Four of these hold a robot's steel deck 120 mm above its base plate, at the corners of a rectangle 183 mm long and 244 wide. M8 × 20 screws come through the 6 mm base plate from below and through the 3 mm deck from above, both in 9 mm holes. When someone shoves the robot's head, one post sees about 260 N of pull; a shove on its screen adds 35 N of side load to each. The nearest neighbour, a battery strap, stands 13 mm from the post's axis. The place is dry and hidden. With 500 robots a year, that makes 2,000 posts.

The loads are small, so length and squareness matter more than strength: four equal posts keep the deck level. I cut 20 mm aluminium bar, face both ends in the lathe to 120 mm and tap them M8.

The diameter follows from the ends. A 9 mm clearance hole leaves a seat about 5 mm wide all round, and the post still clears the strap by 3 mm. Held at both ends, it bends under 35 N × 60 mm = 2.1 N m, about 3 MPa.

The lower screw enters 14 mm and the upper one 17 mm, at least 1.7 diameters of thread in aluminium. The threads run 24 mm deep, so no screw bottoms before it clamps. Both ends are alike, with a 0.5 mm chamfer, and the post can't be fitted the wrong way up.

The part in FreeCAD (millimetres):

```python
"""Frame post."""

import FreeCAD as App
import Part
from FreeCAD import Vector

CHASSIS_Z = 64
CHASSIS_T = 6
CHASSIS_TOP = CHASSIS_Z + CHASSIS_T
LEAD_IN = 0.5
M8_DEPTH = 24
POST_D = 20
DECK_Z = 190
d = POST_D
length = DECK_Z - CHASSIS_TOP
thread = 8
depth = M8_DEPTH

rod = Part.makeCylinder(d / 2, length)
rod = rod.makeChamfer(LEAD_IN, [e for e in rod.Edges if isinstance(e.Curve, Part.Circle)])
for z in (0, length - depth):
    rod = rod.cut(Part.makeCylinder(thread / 2, depth, Vector(0, 0, z)))

result = rod
Part.show(result)
```
